- Guards two copper bars at 44 V, fed by packs that can deliver hundreds of amperes, against a dropped tool or a loose lead.
- Datum: the shelf's face at the middle of the bars' base; x right, y aft, z up.
- Base: 40 x 74. At its centre a boss rises to z = 27.8, with a pilot for a 2.9 mm screw. Bolt ends reach z = 26.
- Eight cable lugs end at x = ±35. On the right their barrels are 6 in diameter at y = -27.5, 9 at -11.5 and 11.5, and 12 at 27.5. The left side is the same turned half round.
- Barrels lie with their undersides at z = 13.2.
- It comes off whenever a lead is changed.
- 60 a year.

A hood with eight notches of three sizes would need an injection mould that 60 a year cannot repay. Sintered nylon needs no tool, insulates, and survives being dropped.

The hood is 72 x 78 x 29 outside with 1.2 walls. Inside it is 27.8 high, so the roof rests on the boss while the rim stands on the shelf, and the screw cannot bow it. The bolt ends keep 1.8 mm of air. At 72 wide it covers the lugs to their ends, and only insulated cable comes out.

Each notch is open at the bottom, 1 mm wider than its sleeved barrel and about 0.3 higher, so the hood drops over leads that are already bolted down. Because the leads repeat after half a turn, it fits either way round. One screw through a 3.4 hole in the roof holds it.

The hood alone does not keep out a loose lead. Under the barrels its notches are open, 13.2 high and 8.6 to 14.6 wide, and bare copper would begin 1 mm inside the hood's face, where a lead's end or a screwdriver can touch it. The hood cannot close them and still drop over its leads. So the base's designer is asked to widen the base from 40 to 69, which leaves 0.3 to the hood's wall on each side, with a lip 1.5 thick along each long side that rises to z = 12 and closes the notches from within. This must be done before the hood is made: until then the notches stay open, and the hood does not yet guard against a loose lead.

The barrels end 0.5 mm beyond that lip, and are still bare, so each must also be sleeved in heat-shrink tube, at most 0.8 thick once shrunk, that runs on over its cable's insulation. The sleeve clears the lip by 0.4. Beside it, at the notch's corners, a wire thinner than about 3 mm can still pass.

CAD program (OpenSCAD, mm):

```openscad
// Bus cover. A hood over the bars and their lugs, notched for the leads.

$fn = 96;
eps = 0.01;

CLEAR_M3 = 3.4;  // ISO 273 clearance hole
BUS_BAR = [36, 32, 3];
BUS_APART = 39;
BUS_PITCH = [18, 16];
BUS_BASE = [40, 74, 10];
BUS_COVER = [72, 78, 29];
COVER_WALL = 1.2;
MAIN_BARREL = 12;
CABLE_BARREL = 9;
BRANCH_BARREL = 6;
SLEEVE = 0.8;  // heat-shrink tube on each barrel, once shrunk

module block(width, length, height, round_by = 2) {
    linear_extrude(height)
        offset(r = round_by)
            square([width - 2 * round_by, length - 2 * round_by], center = true);
}

// pole: -1 or 1; side: -1 left, 1 right; aft: -1 the bar's front row, 1 its rear one.
function bus_stud(pole, side, aft) =
    [side * BUS_PITCH[0] / 2, (pole * BUS_APART + aft * BUS_PITCH[1]) / 2];

// Each entry: lug barrel diameter, studs
BUS_STUDS = [
    [MAIN_BARREL, [bus_stud(-1, -1, -1), bus_stud(1, 1, 1)]],
    [BRANCH_BARREL, [bus_stud(-1, 1, -1), bus_stud(1, -1, 1)]],
    [CABLE_BARREL, [for (pole = [-1, 1], side = [-1, 1]) bus_stud(pole, side, -pole)]]
];

width = BUS_COVER[0];
length = BUS_COVER[1];
height = BUS_COVER[2];

module notch(barrel) {
    across = barrel + 2 * SLEEVE + 1;
    top = BUS_BASE[2] + BUS_BAR[2] + barrel + SLEEVE + 0.5;
    translate([-2 * COVER_WALL, -across / 2, -eps])
        cube([4 * COVER_WALL, across, top + eps]);
}

difference() {
    block(width, length, height, 3);
    translate([0, 0, -eps])
        block(width - 2 * COVER_WALL, length - 2 * COVER_WALL, height - COVER_WALL + eps, 2);

    // the base still needs lips to close these notches under the barrels
    for (lug = BUS_STUDS, stud = lug[1])
        translate([sign(stud[0]) * width / 2, stud[1], 0])
            notch(lug[0]);

    translate([0, 0, -eps])
        cylinder(h = height + 2 * eps, d = CLEAR_M3);
}
```
